We need the bearing housing for a small vertical spindle that turns wafers at 60 rpm while a sensor reads their edge, so it must run true. It hangs from an 8 mm plate with a 50 mm bore and three M3 threads underneath on a 60 mm circle. Heights are from the plate's top face.

The spindle is 10 mm in diameter and runs in two 10 × 19 × 5 bearings. Its shoulder bears on the upper bearing at −3 mm; the hub of its belt pulley bears on the lower one at −44 mm. The belt runs at −56 mm and pulls sideways with 35 N at peak, plus its tension. A wafer chuck turns just above, reaching down to −1 mm. A line sensor under the plate begins 48 mm from the axis. Clean, dry room; 20 a year.

Running true asks for bearings far apart and a good register in the plate. The housing is turned from 6061 aluminium, from both ends, so the second chucking must be trued to the first seat.

The 19 mm seats lie at the two ends that the spindle allows, with bearing centres 36 mm apart. The belt pulls 14.5 mm below the lower centre, so that bearing carries 35 × 50.5 / 36 = 49 N before tension. Between the seats the bore narrows to 16.5 mm, which gives each outer ring a shoulder.

A 49.97 mm spigot centres the housing in the plate. It stops 3 mm below the top face, clear of the chuck. A flange 70 mm in diameter and 4 mm thick bears on the underside and takes the three screws; it ends 13 mm short of the sensor. The barrel below is 30 mm in diameter, 5.5 mm thick around the lower seat.

CAD program (build123d, mm):

```python
"""Spindle housing. z = 0 is the plate's top face."""

import math
from build123d import *

CHUCK_BEARING = (10, 19, 5)
ALIGNER_PLATE_T = 8
WELL_D = 50
HOUSING_L = 44
CLEAR = {2: 2.4, 2.5: 2.9, 3: 3.4, 4: 4.5, 5: 5.5, 6: 6.6, 8: 9}
SLIP = 0.03
HIGH = (Align.CENTER, Align.CENTER, Align.MAX)
UP = (0, 0, 1)
DOWN = (0, 0, -1)
RIGHT = (1, 0, 0)
BACK = (0, 1, 0)
CUT = Mode.SUBTRACT


def on(x, y, z, out=UP, along=None):
    """A place on a face: its z points out of the face."""
    return Location(Plane((x, y, z), x_dir=along or (BACK if out[0] else RIGHT), z_dir=out))


def each(frames, places):
    """Every place in every frame."""
    frames, places = ([v] if isinstance(v, Location) else v for v in (frames, places))
    return [frame * place for frame in frames for place in places]


def lifted(places, by):
    return each(places, Pos(0, 0, by))


def ring(circle, count, start=0, z=0, out=UP):
    return [Rot(0, 0, start + 360 * k / count) * on(circle / 2, 0, z, out) for k in range(count)]


def disc(d, z0, z1, mode=Mode.ADD):
    with Locations((0, 0, (z0 + z1) / 2)):
        Cylinder(d / 2, abs(z1 - z0), mode=mode)


def drill(places, d, depth):
    with Locations(places):
        Cylinder(d / 2, depth, align=HIGH, mode=CUT)


def lead_in(piece, size, *rims):
    """Chamfers round edges about the z axis; each is (diameter, height)."""
    rounds = [e for e in piece.edges().filter_by(GeomType.CIRCLE) if math.hypot(e.arc_center.X, e.arc_center.Y) < 0.01]
    chamfer([e for e in rounds for d, z in rims if abs(2 * e.radius - d) < 0.15 and abs(e.arc_center.Z - z) < 0.01], size)


HOUSING_HOLES = ring(60, 3, 60, 0, DOWN)

t, (_, seat, width) = ALIGNER_PLATE_T, CHUCK_BEARING
with BuildPart() as housing:
    disc(WELL_D - SLIP, -t, -3)
    disc(70, -t - 4, -t)
    disc(30, -HOUSING_L, -t)
    disc(seat - 2.5, -HOUSING_L, 0, CUT)
    drill([on(0, 0, -3), on(0, 0, -HOUSING_L, DOWN)], seat, width)
    lead_in(housing, 0.4, (seat, -3), (seat, -HOUSING_L), (WELL_D, -3), (30, -HOUSING_L))
    drill(lifted(HOUSING_HOLES, t + 4), CLEAR[3], 4)

result = housing.part
```
